- Frame of a 500 mm ball screw slide; bolts to a machine's bed from below. 1,000 a year, indoors.
- Datum: near end y 0, centre plane x 0, bed z 0.
- Rail, 20 wide: axis x −24.5, underside z 13, y 25 to 665; M5 from y 45, every 60. It must lie straight.
- Idle block: underside z 9.5, x −20 to 47, y 0 to 18; M5 at (−5, 9), (42.5, 9). Slides in along y; needs locating sideways.
- Drive housing: same underside and width, from y 666; M5 at (−4, 677), (42.5, 677), (−7, 720); 4 mm dowels at (27, 677), (−13, 677).
- Motor plate from y 737.5: no contact.
- End plate: M4 at x ±35, z 5.5.
- Carriage underside z 43; its nut reaches z 13.
- Sensor screws at z 28.5, y 12 and 672, driven from the left.
- Thrust 1,080 N; end stops 2 kN.
- The mill travels 640 mm.

The length is constant in section, so I extrude a channel in 6063-T6, 102 mm wide with 3 mm walls. They stop at 41.5, 1.5 below the carriage. A trough down to z 10 gives the nut at least 2 mm.

The die leaves 1 mm on the underside, rail seat and shoulder, to mill out bow and twist. The underside is cut first; a 4 mm relief leaves two pads to stand on. From these I mill the rail's seat at 13, a 3 mm high shoulder along it, and the block seats at 9.5. The near seat's left rim, at x −20, locates the idle block sideways. At 737 mm the piece is too long for the mill and goes on the router table; it also ends 0.5 mm short of the motor plate.

The bed's screws get 14 M5 threads in two rows. Two 5 mm dowel holes under the rail are true to its shoulder. Two 6.5 mm holes in the left wall pass the sensor screws.

CAD program (CadQuery, mm):

```python
"""Base."""

import math
import cadquery as cq

PITCH = {3: 0.5, 4: 0.7, 5: 0.8, 12: 1.5}
DRILL_POINT = 140
RUN_OUT = 3  # pitches of drilled hole under a blind thread
BREAK = 0.3  # chamfer on small mouths and on edges
DOWEL_L = 10
DOWEL_PRESS = 3.98
REAM_ROOM = 1  # drilled hole under a reamed one
PILOT_UNDER = 0.2  # its drill is this much under the nominal size
BASE_STOCK = 1  # stock to mill off the channel's underside, rail seat and shoulder: more than its bow and twist
RAIL_X = -24.5
STROKE, OVERTRAVEL = 500, 10  # the rated stroke, and on to each bumper
BASE_L, BASE_W, WALL_T, WALL_H = 737, 102, 3, 41.5
FLOOR_Z, LEDGE_Z, RAIL_Z, RIB_Z = 10, 12, 13, 16
RIB_W, GROOVE_W, GROOVE_GAP = 4, 3.5, 1
TROUGH_X = (-6, 2, 31, 37)  # the trough under the nut: left rim, floor, right rim
RELIEF_X, RELIEF_H = (2, 22), 4  # a relief in the underside leaves two milled pads to stand on
SEAT_Z, SEAT_W, SEAT_R, SEAT_MARGIN = 9.5, 95, 5.5, 6  # milled seats of the two bearing blocks
MOUNT_SPAN, MOUNT_Y, MOUNT_PITCH, MOUNT_ROWS = 86, 55, 100, 7  # M5 for the machine's screws
MOUNT_DOWEL_D, MOUNT_DOWEL_Y = 5, (75, 615)  # H7 for the machine's dowels, under the rail and true to its shoulder
END_SCREWS = [(-35, 5.5), (35, 5.5)]  # M4 of the end plate
END_THREAD = 10
SENSOR_ACCESS = 6.5  # holes in the left wall pass each sensor's lower screw and its driver
RAIL_W, RAIL_H, RAIL_L, RAIL_Y, RAIL_PITCH, RAIL_END = 20, 17.5, 640, 25, 60, 20
CARRIAGE_L = 88
BLOCK_LEFT = -20
IDLE_T = 18
FRONT_T = 22
IDLE_HOLD_X = -5
HOLD_X = -4
FOOT_X = 42.5
REAR_HOLD = (-7, 54)
HOUSING_DOWEL_X = (27, -13)  # both round here; the housing has a round hole for the first dowel and a slot for the second
BUMPER_L = 20
SENSOR_Z = 38
SENSOR_SPAN = 19
SENSOR_BACK = 7
BEAM_OUT = 1  # the beam stands this far before its block's face
RIB_X = RAIL_X + RAIL_W / 2
HOUSING_Y = IDLE_T + 2 * (BUMPER_L + OVERTRAVEL) + STROKE + CARRIAGE_L
SENSOR_INSET = SENSOR_BACK - BEAM_OUT
RAIL_HOLES = [(RAIL_X, y) for y in range(RAIL_Y + RAIL_END, RAIL_Y + RAIL_L, RAIL_PITCH)]
MOUNT_HOLES = [(side * MOUNT_SPAN / 2, MOUNT_Y + k * MOUNT_PITCH) for side in (-1, 1) for k in range(MOUNT_ROWS)]
MOUNT_DOWELS = [(RAIL_X, y) for y in MOUNT_DOWEL_Y]
SEATS = [(BLOCK_LEFT, -SEAT_W, IDLE_T + SEAT_MARGIN), (-SEAT_W / 2, HOUSING_Y - SEAT_MARGIN, BASE_L + SEAT_W)]  # left rim, start, end
IDLE_HOLDS, IDLE_FOOT = [(IDLE_HOLD_X, IDLE_T / 2)], [(FOOT_X, IDLE_T / 2)]
HOUSING_HOLDS, HOUSING_FOOT = [(HOLD_X, FRONT_T / 2), REAR_HOLD], [(FOOT_X, FRONT_T / 2)]
HOUSING_DOWELS = [(x, FRONT_T / 2) for x in HOUSING_DOWEL_X]
BASE_HOLDS = IDLE_HOLDS + [(x, HOUSING_Y + y) for x, y in HOUSING_HOLDS]
BASE_FEET = IDLE_FOOT + [(x, HOUSING_Y + y) for x, y in HOUSING_FOOT]
BASE_DOWELS = [(x, HOUSING_Y + y) for x, y in HOUSING_DOWELS]
SENSOR_HEIGHTS = [SENSOR_Z + side * SENSOR_SPAN / 2 for side in (-1, 1)]
SENSOR_Y = (IDLE_T - SENSOR_INSET, HOUSING_Y + SENSOR_INSET)
GROOVE_X = RAIL_X - RAIL_W / 2 - GROOVE_GAP
BASE_SECTION = [
    (-BASE_W / 2, -BASE_STOCK, 0.5), (RELIEF_X[0], -BASE_STOCK, 0.5), (RELIEF_X[0], RELIEF_H, 2), (RELIEF_X[1], RELIEF_H, 2), (RELIEF_X[1], -BASE_STOCK, 0.5),
    (BASE_W / 2, -BASE_STOCK, 0.5), (BASE_W / 2, WALL_H, 1), (BASE_W / 2 - WALL_T, WALL_H, 1), (BASE_W / 2 - WALL_T, LEDGE_Z, 1.5),
    (TROUGH_X[3], LEDGE_Z, 3), (TROUGH_X[2], FLOOR_Z, 3), (TROUGH_X[1], FLOOR_Z, 3), (TROUGH_X[0], LEDGE_Z, 3),
    (RIB_X + RIB_W, LEDGE_Z, 1), (RIB_X + RIB_W, RIB_Z, 0.5), (RIB_X - BASE_STOCK, RIB_Z, 0.5), (RIB_X - BASE_STOCK, RAIL_Z + BASE_STOCK, 0.5),
    (GROOVE_X, RAIL_Z + BASE_STOCK, 0.5), (GROOVE_X, FLOOR_Z, 1), (GROOVE_X - GROOVE_W, FLOOR_Z, 1), (GROOVE_X - GROOVE_W, LEDGE_Z, 0.5),
    (WALL_T - BASE_W / 2, LEDGE_Z, 1.5), (WALL_T - BASE_W / 2, WALL_H, 1), (-BASE_W / 2, WALL_H, 1),
]


def from_above(z):
    return cq.Workplane("XY", origin=(0, 0, z))


def outline(corners):
    """A sketch through corners (u, v, radius)."""
    points = [corner[:2] for corner in corners]
    sketch = cq.Sketch().polygon(points + points[:1])
    for u, v, radius in corners:
        sketch = sketch.reset().vertices(cq.selectors.NearestToPointSelector((u, v, 0))).fillet(radius)
    return sketch.reset()


def point_length(d):
    return d / 2 / math.tan(math.radians(DRILL_POINT / 2))


def drilled(body, plane, spots, d, depth):
    drill = (
        cq.Workplane("XZ")
        .polyline([(0, 0), (d / 2, 0), (d / 2, -depth), (0, -depth - point_length(d))])
        .close()
        .revolve(360, (0, 0), (0, 1))
        .val()
    )
    return body.copyWorkplane(plane).pushPoints(spots).cutEach(lambda loc: drill.moved(loc), True)


def bored(body, plane, spots, d, depth=None):
    """Chamfered holes, through all without a depth."""
    return body.copyWorkplane(plane).pushPoints(spots).cskHole(d, d + 2 * BREAK, 90, depth)


def tapped(body, plane, spots, m, depth=None):
    body = bored(body, plane, spots, m, depth)
    if depth is not None:
        body = drilled(body, plane, spots, m - PITCH[m], depth + RUN_OUT * PITCH[m])
    return body


def reamed(body, plane, spots, d, depth):
    body = bored(body, plane, spots, d, depth)
    return drilled(body, plane, spots, round(d) - PILOT_UNDER, depth + REAM_ROOM)


base = cq.Workplane("XZ").placeSketch(outline(BASE_SECTION)).extrude(-BASE_L)

# the underside is milled first, and every seat is cut from it
base = base.cut(
    cq.Workplane("XY")
    .box(BASE_W, BASE_L, BASE_STOCK, centered=(True, False, False))
    .translate((0, 0, -BASE_STOCK))
)

# the rail's seat and shoulder
rail_room = RAIL_W + 2 * GROOVE_GAP
base = base.cut(
    cq.Workplane("XY")
    .box(rail_room, BASE_L, RAIL_H, centered=False)
    .translate((RIB_X - rail_room, 0, RAIL_Z))
)

for left, start, end in SEATS:  # the near seat's left rim is the idle block's shoulder
    base = base.cut(
        cq.Workplane("XY")
        .box(SEAT_W / 2 - left, end - start, WALL_H, centered=False)
        .edges("|Z")
        .fillet(SEAT_R)
        .translate((left, start, SEAT_Z))
    )

for z, spots in ((RAIL_Z, RAIL_HOLES), (SEAT_Z, BASE_HOLDS + BASE_FEET)):
    base = tapped(base, from_above(z), spots, 5)

underside = cq.Workplane("YX")  # faces down, with y and x as its axes
base = tapped(base, underside, [(y, x) for x, y in MOUNT_HOLES], 5)
base = reamed(base, from_above(SEAT_Z), BASE_DOWELS, DOWEL_PRESS, DOWEL_L / 2)
base = bored(base, underside, [(y, x) for x, y in MOUNT_DOWELS], MOUNT_DOWEL_D)
base = tapped(base, cq.Workplane("XZ"), END_SCREWS, 4, END_THREAD)

base = (
    base.copyWorkplane(cq.Workplane("ZY", origin=(-BASE_W / 2, 0, 0)))
    .pushPoints([(SENSOR_HEIGHTS[0], y) for y in SENSOR_Y])
    .hole(SENSOR_ACCESS, WALL_T)
)

result = base
```
